Two round cables, each 8 mm thick, run side by side up the outside of a robot's arm, and between the moving joints they hang in free loops. This part pins both of them to a flat painted surface, 18 mm between their centres, so that the loops keep their length and the cables don't creep as the arm works. Midway between the cables the surface has an M4 thread. The jackets must not be cut, and a squad has to be able to change a cable with one hand tool. It lives outdoors in rain, sun and mud, and 180 are used each year.

The clamp has to squeeze two soft jackets evenly with one screw. It is a small bridge, 34 × 14 × 12 mm, printed in PA12 powder. That is tough, needs no mould at 180 a year, and comes out with both channels finished.

Each channel is 8 mm wide and 7.6 mm deep under a round roof. When the clamp is screwed down to the surface, the 8 mm cable is pressed by 0.4 mm. The clamp's feet then stop it, so the screw can't crush the jacket.

The channels are 18 mm apart, which leaves a 10 mm post between them for the 4.5 mm screw hole, with 2.75 mm of wall on each side. The outer legs are 4 mm thick and the roof 4.4 mm. The four upright corners are rounded to 2 mm. Taking out one screw frees both cables.

At both ends of each channel the cables bend into their loops each time the arm moves, and square edges there would cut into the jackets. So these edges are rounded to 1 mm, all the way round each channel's mouth. That leaves 12 mm of full squeeze along each cable.

The model, in CadQuery:

```python
"""Cable clamp."""

import cadquery as cq

CLEAR = {2: 2.4, 3: 3.4, 4: 4.5, 5: 5.5, 6: 6.6, 8: 9}
BOTH = (1, -1)
ARM_CABLE_D = 8
CLAMP_PITCH = 18

clamp = cq.Workplane("XY").box(14, 34, 12, centered=(True, True, False)).edges("|Z").fillet(2)

slots = (
    cq.Workplane("YZ")
    .pushPoints([(s * CLAMP_PITCH / 2, 0) for s in BOTH])
    .slot2D(2 * (ARM_CABLE_D - 0.4), ARM_CABLE_D, 90)  # squeezes the jacket
    .extrude(7, both=True)
)
clamp = clamp.cut(slots)

mouths = clamp.edges().filter(
    lambda e: abs(e.Center().x) > 6.9 and abs(e.Center().y) < 14 and 1 < e.Center().z < 11
)
clamp = mouths.fillet(1)  # the cables bend over these edges into their loops

result = clamp.faces(">Z").workplane(origin=(0, 0, 12)).hole(CLEAR[4])
```
